Design the sheet from which a small armature's core is stacked. The core is 24 mm long and turns at 6,000 rpm between two poles, so its flux alternates at 100 Hz. Heat is hard to shed there, and losses matter.

Datum is the shaft's axis. The shaft's seat is 4 mm across with a flat 1.7 mm from the axis. The pole faces lie on a 16.5 mm circle. Nine commutator bars are lined up by the same flat, one of them centred on it, and each coil must line up with its bar.

Each of nine slots holds 100 enamelled wires of 0.18 mm copper, laid in from outside, with 0.1 mm paper round them and a strip 2 mm wide and 0.4 thick to close it. Sheets must be insulated from each other. We build 300 motors a year.

At 14,400 a year a die pays, so this is a stamping in electrical steel M400-50A. Thin sheet limits eddy currents; 0.5 mm makes the 24 mm core from 48 sheets. A phosphate coat insulates them.

The disc is 16 mm across, leaving a 0.25 mm air gap. Bore and flat follow the shaft, and one slot is centred on the flat so that slots and bars agree. Bore and slots are pierced in one stroke to hold that angle.

Slots widen from 1.2 mm at 3.9 mm radius to 3.5 mm at 7 mm. Their sides then follow the 40° pitch, and the teeth between stay about 1.5 mm wide along their length, so no part of a tooth chokes the flux early. The slot area is about 7.3 mm² for 2.5 mm² of copper, a fill of 35%, which can be wound by hand. The 1 mm mouth passes the wire but holds the 2 mm closing strip. Slot corners are rounded 0.3 mm.

The model, in CadQuery:

```python
"""Lamination."""

import cadquery as cq

ARMATURE_D = 16
CORE_D = 4
SLOTS, LAMINATION_T = 9, 0.5
SLOT_FLOOR, SLOT_ROOF, SLOT_FLOOR_W, SLOT_ROOF_W, SLOT_MOUTH, SLOT_CORNER = 3.9, 7, 1.2, 3.5, 1, 0.3
FLAT_DEPTH = 0.3
SLOT = [(SLOT_FLOOR, -SLOT_FLOOR_W / 2), (SLOT_ROOF, -SLOT_ROOF_W / 2), (SLOT_ROOF, SLOT_ROOF_W / 2), (SLOT_FLOOR, SLOT_FLOOR_W / 2)]


def flatted_bore():
    flat = (
        cq.Workplane("XY", origin=(CORE_D / 2 - FLAT_DEPTH, 0, 0))
        .box(CORE_D, CORE_D, LAMINATION_T, centered=(False, True, False))
    )
    return cq.Workplane("XY").circle(CORE_D / 2).extrude(LAMINATION_T).cut(flat)


def slotted_disc(corner, mouth):
    opening = (
        cq.Workplane("XY")
        .center(SLOT_ROOF, 0)
        .rect(ARMATURE_D - 2 * SLOT_ROOF + 1, mouth)
        .extrude(LAMINATION_T)
    )
    slot = (
        cq.Workplane("XY")
        .polyline(SLOT)
        .close()
        .extrude(LAMINATION_T)
        .edges("|Z")
        .fillet(corner)
        .union(opening)
    )
    disc = cq.Workplane("XY").circle(ARMATURE_D / 2).extrude(LAMINATION_T)
    for i in range(SLOTS):
        disc = disc.cut(slot.rotate((0, 0, 0), (0, 0, 1), i * 360 / SLOTS))
    return disc


result = slotted_disc(SLOT_CORNER, SLOT_MOUTH).cut(flatted_bore())
```
